- Holds a bought electrical plug inside the tubular end of a drone's removable arm, so that it meets its other half blind.
- Datum: a shoulder in the tube. The bore is 29 mm in front of it and 27 mm behind.
- Plug body: 12 x 17 mm, with two corners cut off by 3 mm on one long side. Its flange, 1.5 mm larger all round, lies in front; its snap barbs catch 6.1 mm behind the flange.
- The plug must float 0.25 mm to every side, so that the contacts carry no bending.
- A slotted spring pin of 2.5 mm comes through the tube wall, 3 mm in front of the shoulder, on the side of the cut corners. Its tip stops 7.8 mm from the axis.
- Plugging in pushes toward the shoulder; unplugging pulls away from it.
- 300 a year, dry.

The plug decides most of this part. Its barbs want a plate no thicker than 6.1 mm, and its float wants a window 0.25 mm larger on every side, 12.5 x 17.5 mm, with the same two corners filled in so that the plug goes in one way only.

Round the window is a disc of 28.5 mm. That is 0.5 mm under the bore, which allows for a printed surface, and still overlaps the 27 mm shoulder. The shoulder takes the push of plugging in.

A radial hole takes the pin, which stops the disc from turning and from being pulled out. The pin should be tight in the metal only, so that it doesn't load the plastic, and a hole of 2.8 mm is too small for that: past the tube wall a slotted 2.5 mm pin springs open again, to as much as 2.9 mm. The hole is 3.2 mm, as it may print 0.3 mm too small.

PA12 insulates and is tough enough for the snap. Powder printing makes the keyed window and the cross hole in one go without a tool, which suits a few hundred small pieces. But it holds a thickness only to about 0.3 mm, and the barbs would leave just 0.1 mm over a plate of 6 mm, so behind a thick one they wouldn't catch. The disc is therefore 5.8 mm thick, which comes to 6.1 mm at most.

CAD program (CadQuery, mm):

```python
"""Contact carrier. Its front, under the plug's flange, lies on z = 0; its back, at z = -5.8, meets the tube's shoulder. The pin comes from +X."""

import cadquery as cq

SPIGOT_BORE = 29
PRINT_PLAY = 0.5
CARRIER_L = 5.8  # may print 0.3 thicker, and the barbs catch at 6.1
CARRIER_HOLE = 3.2  # clear of the pin, which opens to 2.9
PIN_AT = 3  # in front of the shoulder
CONTACT_BODY = (12, 17, 10)
CONTACT_KEY = 3
CONTACT_FLOAT = 0.25


def contact_outline(grown=0):
    return (
        cq.Sketch()
        .rect(CONTACT_BODY[0] + 2 * grown, CONTACT_BODY[1] + 2 * grown)
        .vertices(">X")
        .chamfer(CONTACT_KEY + 0.6 * grown)
        .reset()
    )


bore = SPIGOT_BORE

contact = cq.Workplane("XY").placeSketch(contact_outline(CONTACT_FLOAT)).extrude(-CARRIER_L)
pin_hole = (
    cq.Workplane("YZ", origin=(bore / 2, 0, PIN_AT - CARRIER_L))
    .circle(CARRIER_HOLE / 2)
    .extrude(-bore / 2)
)

disc = (
    cq.Workplane("XY")
    .circle((bore - PRINT_PLAY) / 2)
    .extrude(-CARRIER_L)
    .faces(">Z")
    .edges()
    .chamfer(0.4)
    .cut(contact)
    .cut(pin_hole)
)

result = disc
```
